This part closes a KF40 vacuum port and carries a thin 304 stainless tube through its centre. Measure from the outside face.

- Port side to ISO 2861: Ø55 mm, rim 3.0 mm thick, 15° clamp taper towards the outside face. The sealing face has a recess Ø41.2 × 2.5 mm for a centring ring whose lip fills its outer 2 mm of radius.
- An O-ring of about 47.5 mm mean diameter seals on the flat outside the recess.
- The tube's seat is Ø6.32 mm. Its Ø7.6 mm collar rests on the outside face, with a corner radius of up to 0.2 mm beneath it.
- A vee groove round the tube starts at 5.3 mm and must lie just clear of the sealing face, beside the joint.
- That joint is helium-tight, without adhesive, and leaves no crevice open to the vacuum.
- Atmosphere outside, 1.3e-8 mbar inside; bakes at 150 °C.
- 500 a year.

The tube is 304, so I make the flange of 304 as well and laser weld the two on the vacuum face. The seat's crevice then opens to air. A thickness of 5.1 mm puts the seam 0.2 mm short of the tube's vee, which holds the heat in the weld.

A full pocket for the centring ring would drop the middle to 2.6 mm and leave the seam far from that vee. I cut a ring groove instead, Ø41.2 outside and Ø35 inside, which gives the lip 3.1 mm of radius.

The web under the groove is 2.35 mm thick axially. A whole plate that thin would see 1.24 × 0.1 × (23.75/2.35)² = 13 MPa, doubled at the bore: little for 304.

It is turned from bar, land and bore in one chucking, and the groove is milled. The land's turning marks are circular and don't cross the O-ring. A 0.25 mm chamfer clears the radius under the collar.

The part in build123d (millimetres):

```python
"""Flange. Air face at z = 0, sealing face on top."""

from math import radians, tan
from build123d import *

EDGE = 0.1  # broken edges
FLANGE_D, FLANGE_T, FLANGE_BORE = 55, 5.1, 6.35
RIM_T, RIM_EDGE, TAPER = 3, 0.2, 15
FLAT_D = FLANGE_D - 2 * (FLANGE_T - RIM_T) / tan(radians(TAPER))
RECESS_D, RECESS_INNER_D, RECESS_DEPTH = 41.2, 35, 2.5
BORE_CHAMFER = 0.25  # clears the tool's radius under the tube's collar


def rim(piece, d, z):
    """The round edge of that diameter at that height."""
    rounds = piece.edges().filter_by(GeomType.CIRCLE).filter_by_position(Axis.Z, z - 0.001, z + 0.001)
    return rounds.filter_by(lambda edge: abs(edge.radius - d / 2) < 0.001)


with BuildPart() as flange:
    with BuildSketch(Plane.XZ) as half:
        Polygon((0, 0), (FLAT_D / 2, 0), (FLANGE_D / 2, FLANGE_T - RIM_T),
                (FLANGE_D / 2, FLANGE_T), (0, FLANGE_T), align=None)
        fillet(half.vertices().group_by(Axis.X)[-1], RIM_EDGE)
    revolve(axis=Axis.Z)
    with BuildSketch(Plane.XY.offset(FLANGE_T)):  # groove for the KF40 centring ring
        Circle(RECESS_D / 2)
        Circle(RECESS_INNER_D / 2, mode=Mode.SUBTRACT)
    extrude(amount=-RECESS_DEPTH, mode=Mode.SUBTRACT)
    chamfer(rim(flange, RECESS_D, FLANGE_T) + rim(flange, RECESS_INNER_D, FLANGE_T), EDGE)
    Hole(FLANGE_BORE / 2)
    chamfer(rim(flange, FLANGE_BORE, 0), BORE_CHAMFER)

result = flange.part
```
